The lifting shaft of a robot's shoulder ends in a 33 mm flange with a 15.95 mm pilot, 2 mm long, and four M3 screws on a 23 mm circle; this part joins it to the two 5 mm cheeks that hold the arm. Measured from the flange's face and the shaft's axis, the cheeks' inner faces stand 33 mm to either side, each with 4.5 mm holes 9 mm and 3.4 mm holes 22 mm above and below the axis, all 6 mm out, and the arm's rounded end comes to 17 mm. Cables leave through the hollow shaft and turn down into a guide with M3 holes 11 mm either side and 16 mm below the axis, a fixed 4 mm pin at 25 mm radius, 52.5° to the rear of the top, projects 2.5 mm past the flange's face and must end the 195° travel, from 45° behind hanging to 150° in front, the drive stalls at 18 N m, and six are needed yearly.

One aluminium block, 66 × 58 × 12 mm, does all of this and is milled from its two faces and tapped in two edges. Its 66 mm width sets the cheeks' spacing directly.

A 16 mm bore centres on the shaft's pilot and lets the cables through. At stall each of the four screws carries 18 / (4 × 0.0115) = 390 N. Their heads sit in counterbores 3.5 mm deep, below the surface on which the cable guide lies.

The travel stop costs only a groove, 5 mm wide and 3 mm deep, in the face toward the shaft. The pin runs in it with 0.5 mm under its end and meets the groove's ends about 2° beyond the working range.

That groove also sets the thickness. The M4 threads for the cheeks enter the edges at half depth, and 12 mm leaves 1 mm between them and the groove's floor. Further M3 threads in the edges take the outer cover's screws, and two in the front face hold the guide.

CAD program (CadQuery, mm):

```python
"""Shoulder root. The back of the shoulder fork.

+x points outward along the shaft's axis and +z up; the shaft's flange face lies at x = -62.
"""

import math
import cadquery as cq

BOTH = (1, -1)

PITCH = {2: 0.4, 2.5: 0.45, 3: 0.5, 4: 0.7, 5: 0.8, 6: 1, 8: 1.25}
CLEAR = {2: 2.4, 2.5: 2.9, 3: 3.4, 4: 4.5, 5: 5.5, 6: 6.6, 8: 9}
LEAD_IN = 0.5
HUB_THREAD = 6
ROOT_THREAD = 10
FORK_HALF = 33
ROOT_X, ROOT_HALF = (-62, -50), 29
ROOT_MID = sum(ROOT_X) / 2
COVER_SEATS = [(0, s * 22) for s in BOTH]
CHEEK_SEATS = [(0, s * 9) for s in BOTH]
GUIDE_Z = (-21, -11)
GUIDE_SEATS = [(s * 11, sum(GUIDE_Z) / 2) for s in BOTH]
SHAFT_PILOT = (16, 2)
SHAFT_CIRCLE = 23
ROOT_SPOT = (6, 3.5)
PITCH_STOP_R = 25
PITCH_GROOVE = (5, 3, 197)


def blind_threads(part, face, seats, d, depth):
    """Tapped holes, drilled three pitches deeper than their thread."""
    return (
        part.copyWorkplane(face)
        .pushPoints(seats)
        .cboreHole(d - PITCH[d], d, depth, depth + 3 * PITCH[d])
    )


def on_arc(r, angle):
    t = math.radians(angle)
    return r * math.cos(t), r * math.sin(t)


inner_face = cq.Workplane("YZ", origin=(ROOT_X[0], 0, 0))
outer_face = cq.Workplane("YZ", origin=(ROOT_X[1], 0, 0))
side_faces = [
    cq.Workplane(cq.Plane(origin=(ROOT_MID, -s * FORK_HALF, 0), xDir=(s, 0, 0), normal=(0, -s, 0)))
    for s in BOTH
]

# Block with the shaft's pilot bore and its lead-in chamfers
root = (
    inner_face.rect(2 * FORK_HALF, 2 * ROOT_HALF)
    .circle(SHAFT_PILOT[0] / 2)
    .extrude(ROOT_X[1] - ROOT_X[0])
    .edges("%CIRCLE")
    .chamfer(LEAD_IN)
)

# Groove of the pitch stop
groove_start = 90 - PITCH_GROOVE[2] / 2
groove_end = 90 + PITCH_GROOVE[2] / 2
r_in = PITCH_STOP_R - PITCH_GROOVE[0] / 2
r_out = PITCH_STOP_R + PITCH_GROOVE[0] / 2
groove = (
    inner_face.moveTo(*on_arc(r_out, groove_start))
    .threePointArc((0, r_out), on_arc(r_out, groove_end))
    .tangentArcPoint(on_arc(r_in, groove_end), relative=False)
    .threePointArc((0, r_in), on_arc(r_in, groove_start))
    .tangentArcPoint(on_arc(r_out, groove_start), relative=False)
    .close()
    .extrude(PITCH_GROOVE[1])
)
root = root.cut(groove)

root = blind_threads(root, outer_face, GUIDE_SEATS, 3, HUB_THREAD)

# Shaft bolts
root = (
    root.copyWorkplane(outer_face)
    .polarArray(SHAFT_CIRCLE / 2, 45, 360, 4)
    .cboreHole(CLEAR[3], *ROOT_SPOT)
)

for face in side_faces:
    root = blind_threads(root, face, CHEEK_SEATS, 4, ROOT_THREAD)
    root = blind_threads(root, face, COVER_SEATS, 3, ROOT_THREAD)

result = root
```
